At a robot's elbow, three long M5 screws hold a belt pulley to the forearm, and this cap lies under their heads and fills the round opening in the belt cover. From the pulley's flat outer face as z = 0, the screws stand on a 34 mm circle at 45°, 165° and 285°, the pulley has an M5 insert at its centre, and the fixed cover has a 47 mm hole with its outer face at z = 6. The cap turns with the pulley and must not rub; dowels elsewhere carry the torque, so it sees only the screws' clamping force, and 100 are needed each year.

A disc 45 mm across and 6 mm thick fills the opening: it ends flush with the cover and leaves 1 mm all round, so it can turn freely.

The screws squeeze it against the pulley, so it is printed solid in PETG, flat on its inner face. The heads sit in pockets 4 mm deep with 2 mm of plastic beneath them. An M5 head is 5 mm high, so the heads stand 1 mm proud of the face.

A fourth pocket at the centre takes a short M5 screw into the pulley. It holds the cap in place while the three long screws are put in or taken out. The pockets are 9.3 mm wide, which leaves 0.85 mm between the outer ones and the cap's edge. The outer rim has a 0.5 mm chamfer.

The model, in CadQuery:

```python
"""Elbow cap. Here z = 0 is the pulley's inner end, against the forearm; its outer face, on which the cap lies, is at z = 32."""

import cadquery as cq

CLEARANCE = {3: 3.4, 4: 4.5, 5: 5.5, 6: 6.6}
CAP_HEAD = {3: 5.5, 4: 7, 5: 8.5, 6: 10}  # ISO 4762
LEAD_IN = 0.5
HUB_CIRCLE = 34
ELBOW_CAP_D, ELBOW_CAP = 45, 6
ELBOW_BELT_Z = 56
ELBOW_BELT_WIDTH = 15
HOUSING_HALF = 32
ELBOW_FACE = ELBOW_BELT_Z + ELBOW_BELT_WIDTH / 2 + 0.5 - HOUSING_HALF
SCREW_D = 5
GRIP = 2  # cap left under the screw heads


def screw_holes(spots):
    """Clearance holes, with room for the heads above them."""
    return spots.cboreHole(CLEARANCE[SCREW_D], CAP_HEAD[SCREW_D] + 0.8, ELBOW_CAP - GRIP)


cap = (
    cq.Workplane("XY", origin=(0, 0, ELBOW_FACE))
    .circle(ELBOW_CAP_D / 2)
    .extrude(ELBOW_CAP)
    .faces(">Z")
    .edges()
    .chamfer(LEAD_IN)
)
# pulley screws
cap = screw_holes(cap.faces(">Z").workplane(origin=(0, 0, 0)).polarArray(HUB_CIRCLE / 2, 45, 360, 3))
# cap screw
cap = screw_holes(cap.faces(">Z").workplane(origin=(0, 0, 0)).pushPoints([(0, 0)]))

result = cap
```
